In a tray lift, a large flat chain wheel must be fixed to its shaft by this hub. At its head the lift has one driven wheel and one that idles, and both use the same hub.

Datum: the wheel's near face.
- Wheel: 15.88 mm thick, bore 80.3 mm, six 9 mm holes on a 106 mm circle.
- Shaft: 50 mm, turned to 49.96 mm, with a key 14 x 9 x 56 mm seated 5.5 mm deep.
- Torque: up to 450 N m, in both directions.
- A bearing plate stands 22 mm from the datum. Four M14 nuts on a 111 mm square, centred on the shaft, stand 13 mm proud of it, towards the wheel.
- The hub must not creep along the shaft.
- The wheel's fixings can only be reached from its far side.
- 80 a year.

Round, stepped and loaded through a key: the hub is turned from C45, and its keyway is broached.

The key decides the material. 450 N m at 25 mm radius is 18 kN, on 42 mm of straight key standing 3.5 mm into the hub: about 122 MPa, which C45 bears well.

The flange is 126 mm across and 14 mm thick. It lies partly between the M14 nuts, whose corners come within 66 mm of the axis, so its 63 mm radius passes them by about 3 mm. Six M8 threads go right through it on the 106 mm circle, and the wheel's screws enter from the far side, where tools can reach.

An 80 mm spigot centres the wheel and runs on beyond it, to 44 mm overall. That leaves room for a radial M8 set screw past the wheel's far face, a quarter turn from the keyway, which stops the hub from creeping.

The model, in build123d:

```python
"""Head hub. z = 0 is the flange's back, towards the bearing plate; the datum, the wheel's near face, lies at z = 14, and the spigot points to +z."""

import math
from collections import namedtuple
from build123d import *

UP = (0, 0, 1)
RIGHT = (1, 0, 0)
FRONT = (0, -1, 0)
PITCH = {5: 0.8, 6: 1, 8: 1.25, 10: 1, 12: 1.75, 14: 2, 16: 2, 18: 1}  # by thread diameter; this hub has M8 only
Bore = namedtuple("Bore", "at along d depth thread", defaults=(0,))  # thread: the tapped length
LEAD_IN = 0.5
WHEEL_PILOT, WHEEL_BOLTS, WHEEL_BOLT_CIRCLE = 80, 6, 106
SHAFT_D = 50
KEY = (14, 9, 56)
KEYWAY = 3.8
HUB_L, HUB_FLANGE, HUB_SCREW_Z = 44, 14, 37
HUB = ((126, HUB_FLANGE), (WHEEL_PILOT, HUB_L - HUB_FLANGE))
HEAD_HUB_BORE = ((SHAFT_D, HUB_L),)


def ring(diameter, count, start=0):
    return [(diameter / 2 * math.cos(a := math.radians(start + 360 * k / count)), diameter / 2 * math.sin(a)) for k in range(count)]


def length(steps):
    return sum(step for _, step in steps)


WHEEL_POINTS = ring(WHEEL_BOLT_CIRCLE, WHEEL_BOLTS)
HUB_HOLES = [Bore((x, y, 0), UP, 8, HUB_FLANGE, HUB_FLANGE) for x, y in WHEEL_POINTS]
HEAD_HUB_HOLES = [*HUB_HOLES, Bore((0, WHEEL_PILOT / 2, HUB_SCREW_Z), FRONT, 8, 17, 17)]


def at(x=0, y=0, z=0, axis=UP, x_dir=None):
    """A place whose Z is the axis; where that lies level, its Y points up."""
    return Plane((x, y, z), x_dir or (RIGHT if axis[2] else (-axis[1], axis[0], 0)), axis).location


def outline(points):
    """A face through (x, y), or (x, y, radius) at a round corner."""
    face = Face(Wire.make_polygon([p[:2] for p in points]))
    face = face if face.normal_at().Z > 0 else Face(Wire.make_polygon([p[:2] for p in points[::-1]]))
    for radius in sorted({p[2] for p in points if len(p) > 2}):
        spots = [Vector(p[:2]) for p in points if p[2:] == (radius,)]
        face = face.fillet_2d(radius, [v for v in face.vertices() if any((Vector(v) - s).length < 1e-4 for s in spots)])
    return face


def contour(steps, lead, nose=None):
    """(radius, z) along the steps of a turned piece, with a chamfer at each end; lead is negative in a bore, and nose a larger last chamfer."""
    points, z = [], 0
    for d, step in steps:
        points += [(d / 2, z), (d / 2, z := z + step)]
    first, last, nose = points[0][0], points[-1][0], nose or lead
    return [(first - lead, 0), (first, abs(lead)), *points[1:-1], (last, z - abs(nose)), (last - nose, z)] if lead else points


def half_section(outside, inside=(), lead=LEAD_IN, nose=None):
    bore = contour(inside, -lead) if inside else [(0, 0), (0, length(outside))]
    return Plane.XZ * outline([*contour(outside, lead, nose), *bore[::-1]])


def drill(holes):
    """Cuts the holes in the piece being built; a blind tapped hole ends in its core drill's point."""
    tools = []
    for h in holes:
        core = round(h.d - PITCH[h.d] + 0.01, 1) / 2 if 0 < h.thread < h.depth else 0
        end = [(h.d / 2, h.thread), (core, h.thread), (core, h.depth), (0, h.depth + 0.6 * core)] if core else [(h.d / 2, h.depth), (0, h.depth)]
        tools.append(at(*h.at, h.along) * Solid.revolve(Plane.XZ * outline([(0, 0), (h.d / 2, 0), *end]), 360, Axis.Z))
    for tool in tools:
        add(tool, mode=Mode.SUBTRACT)


with BuildPart() as hub:
    revolve(half_section(HUB, HEAD_HUB_BORE), Axis.Z)
    Box(SHAFT_D / 2 + KEYWAY, KEY[0], HUB_L, align=(Align.MIN, Align.CENTER, Align.MIN), mode=Mode.SUBTRACT)
    drill(HEAD_HUB_HOLES)

result = hub.part
```
